Each of a gantry's two columns has an access window low on its outer side, and a removable cover keeps spray and garnet out of it. From the lower front corner of that side, which is 320 mm wide, the window runs from 42 to 278 mm across and from 119 to 242 mm up. Another cover begins at 335 mm. The lip of a fixed tray runs along 5 mm outside the column, and reaches 10 mm up. The column has M5 threads at 24, 160 and 296 mm across, in rows 99, 257 and 290 mm up. Fitters take the cover off to inspect the guides under the column. It carries no load. We build 240 columns a year.

A flat sheet is enough here: 2 mm DC01, laser-cut and painted. Nine M5 button screws hold it flat against the column, and a bent edge would only collect garnet.

The panel measures 304 x 325 mm. It stops 8 mm inside the column's two side edges and lower edge, so a knock from a passing sheet or trolley meets the heavy column first. At the top it ends at 333 mm, 2 mm below the next cover, and either can be taken off alone. The tray's lip stands 3 mm in front of the panel and laps its lower edge by 2 mm, so the panel is eased out a little over 2 mm, lifted past the lip and then drawn away. It laps the window by 34 mm at each side, and by more above and below, so spray has a long way to creep.

The corners have 6 mm radius, since hands hold the panel there. The holes are 5.5 mm, which gives each screw 0.25 mm of room all round to find threads tapped in a welded part.

The model, in build123d:

```python
"""Lower panel.

x runs from the machine's front to its rear, z up from the floor: the column's lower front corner is at x = 530, z = 596.
The middle of the sheet's thickness lies on y = 0.
"""

from functools import cache
from build123d import *

REAR = Vector(1, 0, 0)
FAR = Vector(0, 1, 0)
UP = Vector(0, 0, 1)
CUT = Mode.SUBTRACT
CLEAR = {3: 3.4, 4: 4.5, 5: 5.5, 6: 6.6, 8: 9, 10: 11, 12: 13.5}
SKIN = 2
RISER_X = (530, 850)
RISER_Z = (596, 1530)
RISER_MID = sum(RISER_X) / 2
PANEL_SPLIT = 930
PANEL_EDGE = 8
PANEL_SCREW = 24
LOWER_SCREW_ZS = (695, 853, 886)


def rounded(outline, plane=Plane.XY):
    """A sketch through corners (u, v) or (u, v, radius)."""
    with BuildSketch(plane) as sketch:
        Polygon(*[corner[:2] for corner in outline], align=None)
        for u, v, *radius in outline:
            if radius:
                fillet(sketch.vertices().sort_by_distance((u, v, 0))[0], radius[0])
    return sketch.sketch


def oblong(u0, u1, v0, v1, *radius):
    return [(u0, v0, *radius), (u1, v0, *radius), (u1, v1, *radius), (u0, v1, *radius)]


def prism(axis, outline, start, end, mode=Mode.ADD):
    """An outline in (y, z), (x, z) or (x, y), extruded along x, y or z."""
    plane, way = {"x": (Plane.YZ.offset(start), REAR), "y": (Plane.XZ.offset(-start), FAR), "z": (Plane.XY.offset(start), UP)}[axis]
    extrude(rounded(outline, plane), amount=end - start, dir=way, mode=mode)


def rod(points, way, d, length, mode=Mode.ADD):
    with Locations(*[Plane(tuple(p), z_dir=way).location for p in points]):
        Cylinder(d / 2, length, align=(Align.CENTER, Align.CENTER, Align.MIN), mode=mode)


def drill(points, way, d, depth):
    rod(points, way, d, depth, CUT)


def at_y(y, points):
    return [(x, y, z) for x, z in points]


def sides(corners):
    return list(zip(corners, corners[1:] + corners[:1]))


def normal_of(corners):
    return sum((a.cross(b) for a, b in sides(corners)), Vector()).normalized()


def shrunk(corners, gaps):
    """A flat outline with each side moved inward by its gap."""
    normal = normal_of(corners)
    lines = [(a + normal.cross((b - a).normalized()) * gap, (b - a).normalized()) for (a, b), gap in zip(sides(corners), gaps)]
    return [p + u * ((q - p).cross(v).dot(normal) / u.cross(v).dot(normal)) for (p, u), (q, v) in zip(lines[-1:] + lines[:-1], lines)]


def inset(outline, gaps):
    gaps = gaps if isinstance(gaps, list) else [gaps] * len(outline)
    return [(p.X, p.Y) for p in shrunk([Vector(*corner[:2]) for corner in outline], gaps)]


def lower_panel(edge):
    gap = edge - PANEL_EDGE + 1
    return inset(oblong(*RISER_X, RISER_Z[0], PANEL_SPLIT), [edge, edge, gap, edge])


def lower_screws():
    return [(x, z) for x in (RISER_X[0] + PANEL_SCREW, RISER_MID, RISER_X[1] - PANEL_SCREW) for z in LOWER_SCREW_ZS]


@cache
def make_lower_panel():
    with BuildPart() as panel:
        prism("y", [(*corner, 6) for corner in lower_panel(PANEL_EDGE)], -SKIN / 2, SKIN / 2)
        drill(at_y(-SKIN / 2, lower_screws()), FAR, CLEAR[5], SKIN)
    return panel.part


result = make_lower_panel()
```
